- This panel closes the connector box at the back of a robot's base and carries everything that plugs in there.
- Datum: its centre, seen from outside, x to the left, y down.
- Box: opening 196 x 116, gasket round it, M5 threads at (±106, ±66) and (0, ±66). The box's face is about 240 x 175.
- Power socket at (8, 0): body opening 35 x 85, screws M4 at ±16, ±51.5 from its middle.
- Encoder socket at (72, -12): opening 35 x 65, screws M4 at ±16, ±41.5.
- Two M14 bulkhead air fittings at (58, 46) and (86, 46).
- Battery door, centred at (-60, 0): a board of 52 x 86 passes behind it; screws M4 at ±30, ±51.
- Inside: earth terminal block, M4 at (40, ±52), and an M5 earth point near (-18, 48).
- Plugs are pushed and pulled by hand. Dusty hall. 300 a year.

Nearly everything here is a hole in a flat plate, so I laser-cut it from aluminium sheet and tap it in a jig.

Thickness follows from the threads. The sockets, door and earth block all screw into the panel with M4, and 6 mm gives one and a half diameters of thread without nuts or inserts. It also keeps the plate flat on its gasket between six screws when someone pulls a plug.

The outline is 228 x 148 with 6 mm corners, which covers the gasket and stays inside the box's face. The door's window is 58 x 92, so the board passes with 3 mm all round. That leaves 21.5 mm of metal between it and the power socket's opening, and the earth point sits at the lower end of that strip.

The plate is tumbled to take the laser's edge off, then powder-coated. Threads and earth point are masked, because paint there would break the earth path.

The part in CadQuery (millimetres):

```python
"""Connector panel."""

import cadquery as cq

CLEAR = {3: 3.4, 4: 4.5, 5: 5.5, 6: 6.6, 8: 9, 10: 11, 12: 13.5, 16: 18}


def corners(u, v, at=(0, 0)):
    return [(at[0] + a * u, at[1] + b * v) for a, b in ((1, 1), (-1, 1), (-1, -1), (1, -1))]


PANEL_TAPS = corners(106, 66) + [(0, 66), (0, -66)]
PANEL = (228, 148)
PANEL_THICK = 6
DOOR_AT = -60
DOOR_WINDOW = (58, 92)
SOCKET_OPEN = 35
SOCKET_SCREWS = 16
SOCKETS = [((8, 0), 113), ((72, -12), 93)]  # place and length: size 16 B with pins for power, size 10 B with sockets for the encoders
SOCKET_TAPS = [p for at, long in SOCKETS for p in corners(SOCKET_SCREWS, long / 2 - 5, at)]
EARTH_BLOCK_AT = 40
EARTH_BLOCK_TAPS = [(EARTH_BLOCK_AT, 52), (EARTH_BLOCK_AT, -52)]
DOOR_TAPS = corners(30, 51, (DOOR_AT, 0))
EARTH_TAP = [(-18, 48)]
PANEL_AIR = [(58, 46), (86, 46)]
AIR_THREAD = 14


def centred(wide, high, r, at=(0, 0)):
    """A plate under z = 0 with rounded corners."""
    return cq.Workplane("XY").center(*at).rect(wide, high).extrude(-PANEL_THICK).edges("|Z").fillet(r)


windows = [centred(SOCKET_OPEN, long - 28, 3, at) for at, long in SOCKETS] + [centred(*DOOR_WINDOW, 3, (DOOR_AT, 0))]

result = centred(*PANEL, 6)
for window in windows:
    result = result.cut(window)

result = (
    result
    .pushPoints(PANEL_TAPS).hole(CLEAR[5])
    .pushPoints(PANEL_AIR).hole(AIR_THREAD + 0.3)
    .pushPoints(SOCKET_TAPS + DOOR_TAPS + EARTH_BLOCK_TAPS).hole(4)
    .pushPoints(EARTH_TAP).hole(5)
)
```
